A crane's lift cylinder swings on two trunnion pins. Each turns in a bronze bush, 140 mm outside, 135 inside and 80 long. We need the housing that holds this bush in the 25 mm side plate of the turntable. Two a crane, 300 a year.

Positions are along the pin's axis, from the side plate's outer face, positive outwards.
- The cylinder's shoulder turns at -61.
- A screw head stands at +25.
- The base plate's surface is 108 mm below the axis.

Each housing takes 410 kN, square to the pin and in line with the cylinder, which swings a few degrees. The bushes are greased through the pins, at mid-length, and run close to their pressure limit, so they must load evenly. The two housings, 590 mm apart inside the plates, must end up truly in line. Mud and water reach them.

An even load on the bush means holding it near its middle. The housing therefore passes through the plate and reaches from -60 to +20. The bush's middle is then at -20, only 7.5 mm from the plate's own middle.

It is turned from S355, which welds well to the side plate. The spigot is 170 mm, leaving a 15 mm wall round the bush. The 410 kN goes into the plate's hole at 410,000/(170 × 25) = 96 MPa.

Outside, a 190 mm collar seats on the plate's face. It sets the depth without measuring, and its 20 mm high side gives the fillet weld a corner. It clears the base plate by 13 mm and the screw head by 5.

The bore is turned to 134 mm. Welding pulls it out of line, so both housings are finish-bored together to 140 mm afterwards, and only then take their bushes. A bore turned to 140 mm at once would leave nothing to bore; 134 mm leaves 3 mm a side.

The housing has no seals. Mud and water are kept out by the grease, which must be pumped in through the pin until it comes out clean at both ends of the bush.

CAD program (FreeCAD, mm):

```python
"""Trunnion boss."""

import FreeCAD as App
import Part
from FreeCAD import Vector

TRUNNION_BUSH = (140, 135, 80)
BORE_STOCK = 3  # a side; both bosses are bored in line to the bush's outside after welding
CHEEK_IN = 295
CHEEK_T = 25
TRUNNION_OUT = CHEEK_IN + CHEEK_T + 20  # a ring screw stands just outside
TRUNNION_IN = TRUNNION_OUT - TRUNNION_BUSH[2]
TRUNNION_BOSS = (TRUNNION_BUSH, 170, 190, TRUNNION_IN - CHEEK_IN - CHEEK_T, TRUNNION_OUT - CHEEK_IN - CHEEK_T)  # bush, spigot, collar, ends


def turned(profile):
    """A round piece about z, from (radius, z) corners."""
    points = [Vector(r, 0, z) for r, z in profile]
    face = Part.Face(Part.makePolygon(points + points[:1]))
    return face.revolve(Vector(0, 0, 0), Vector(0, 0, 1), 360)


def make_boss(bush, spigot, collar, inner, outer):
    """Its spigot passes through the plates, and its collar is welded on at z = 0."""
    r = bush[0] / 2 - BORE_STOCK
    return turned([(r, inner), (spigot / 2, inner), (spigot / 2, 0), (collar / 2, 0), (collar / 2, outer), (r, outer)])


result = make_boss(*TRUNNION_BOSS)
Part.show(result)
```
